- Upright spindle that turns a side brush under a robot vacuum at about 175 rpm.
- Heights in mm from the top face of its bearing tower, which is 10.2 across; minus is down.
- Tower bore: 7.56 at the top, tapering evenly to 6.7 at −35.4, where it opens into the brush's recess.
- Belt: round, 1.5 mm, soft rubber, its middle at +1.9. It comes from a pulley on which it runs at 9.5 mm diameter and 368 rpm, and pulls with 0.9 N.
- Ceiling at +4.4; room round the axis: radius 13.
- Brush hub: top face at −35.7, with a hexagon socket 4.8 across flats and 5.4 deep. A 2.2 × 6.5 thread-forming screw holds it from below, its head seated at −42.4.
- Brush torque 3 mN m; hair and dust below.
- 400,000 a year, two per robot.

Pulley, spindle and brush drive are one acetal moulding, dropped in from above and greased. Nothing can slip between them, and there is only one part to fit.

The speed sets the pulley: 9.5 × 368 / 175 = 20 mm at the belt's middle. The belt lies in a 60 degree vee. The rim is 21.2 mm across, and the top stays 0.9 mm under the ceiling.

The shank tapers with the tower, from 7.3 to 6.4 mm, with 0.3 mm of play on the diameter. The taper is also the draft that lets it leave the mould. A low ring under the pulley, 10 mm across, runs on the tower's top, so the wide pulley itself does not rub.

At the bottom a hexagon of 4.6 mm takes the brush torque, and the screw only holds the hub up. The shank is cored from above and the pulley has four pockets between ribs, so the walls cool evenly.

The model, in build123d:

```python
"""Brush spindle. Here z = 0 is the floor under the robot; the tower's top face, the brief's zero, is at TOWER_Z."""

import math
from build123d import *

DRAFT = 0.7
PIN_DRAFT = 0.55
SMALL = dict(d=2.2, length=6.5, pilot=1.8, clear=2.6, boss=4.6, head=4.2, high=1.83)
HUB_TOP_Z = 11.7
HEX_AF = 4.6
HEX_Z = 6.4
BRUSH_WELL_Z = 12
TOWER_Z = 47.4
SPINDLE_D = 6.4
BELT_Z = 49.3
BRUSH_PULLEY_D = 20
PULLEY_TOP_Z = 50.9
CUT = Mode.SUBTRACT
ORIGIN = [(0, 0)]


def lean(high, slope=DRAFT):
    """How far a drafted wall moves over that height."""
    return abs(high) * math.tan(math.radians(slope))


def prism(outlines, z0, z1, slope=DRAFT, mode=Mode.ADD):
    """Extrudes outlines from z0 to z1; they narrow on the way by the draft."""
    way, solids = math.copysign(1, z1 - z0), []
    for outline in outlines if isinstance(outlines, list) else [outlines]:
        for face in outline.faces():
            solid = Solid.extrude(face.moved(Pos(0, 0, z0)), (0, 0, z1 - z0))
            sides = [f for f in solid.faces() if abs(f.normal_at().Z) < 0.5]
            solids.append(solid.draft(sides, Plane((0, 0, z0), z_dir=(0, 0, way)), slope) if slope else solid)
    add(solids, mode=mode)


def turned(profile, places=ORIGIN, mode=Mode.ADD):
    """Revolves a profile of (radius, z) corners about an upright axis at each place."""
    solid = Solid.revolve(Face(Wire.make_polygon([(r, 0, z) for r, z in profile])), 360, Axis.Z)
    add([solid.moved(Pos(x, y)) for x, y in places], mode=mode)


def posts(places, z0, z1, d, slope=DRAFT, mode=Mode.ADD):
    """Round posts or cored holes from z0 to z1, d across at z1."""
    turned([(0, z0), (d / 2 + lean(z1 - z0, slope), z0), (d / 2, z1), (0, z1)], places, mode)


def pilots(places, z0, z1, size):
    """Cored holes for a screw, which have its pilot size a diameter in from the mouth at z0."""
    way, r = math.copysign(1, z1 - z0), size["pilot"] / 2 + lean(size["d"], PIN_DRAFT)
    turned([(0, z0), (r + 0.25, z0), (r, z0 + way * 0.25), (r - lean(z1 - z0, PIN_DRAFT), z1), (0, z1)], places, CUT)


def belt_groove(d, z):
    """The corners of a 60 degree vee for the round belt, whose middle runs at diameter d."""
    return [(d / 2 + 0.6, z - 1.2), (d / 2 - 0.8, z - 0.4), (d / 2 - 0.8, z + 0.4), (d / 2 + 0.6, z + 1.2)]


def hexagon(across_flats):
    with BuildSketch() as outline:
        RegularPolygon(across_flats / 2, 6, major_radius=False)
    return outline.sketch


groove, top_r = belt_groove(BRUSH_PULLEY_D, BELT_Z), SPINDLE_D / 2 + lean(TOWER_Z - BRUSH_WELL_Z)
rim, core_z = groove[0][0], HUB_TOP_Z + 1.5
with BuildPart() as spindle:
    turned([(0, HUB_TOP_Z), (SPINDLE_D / 2, HUB_TOP_Z), (top_r, TOWER_Z), (top_r + 1.4, TOWER_Z), (top_r + 1.4, TOWER_Z + 0.2), (rim, TOWER_Z + 0.2), *groove, (rim, PULLEY_TOP_Z), (0, PULLEY_TOP_Z)])
    with BuildSketch(mode=Mode.PRIVATE) as pockets:
        Circle(rim - 2.8)
        Circle(top_r + 0.3, mode=CUT)
        Rectangle(2 * rim, 1.2, mode=CUT)
        Rectangle(1.2, 2 * rim, mode=CUT)
    prism(pockets.sketch, PULLEY_TOP_Z, TOWER_Z + 1.6, 0, CUT)
    prism(hexagon(HEX_AF), HUB_TOP_Z, HEX_Z)
    posts(ORIGIN, PULLEY_TOP_Z, core_z, SPINDLE_D - 2.8, mode=CUT)
    pilots(ORIGIN, HEX_Z, core_z, SMALL)

result = spindle.part
```
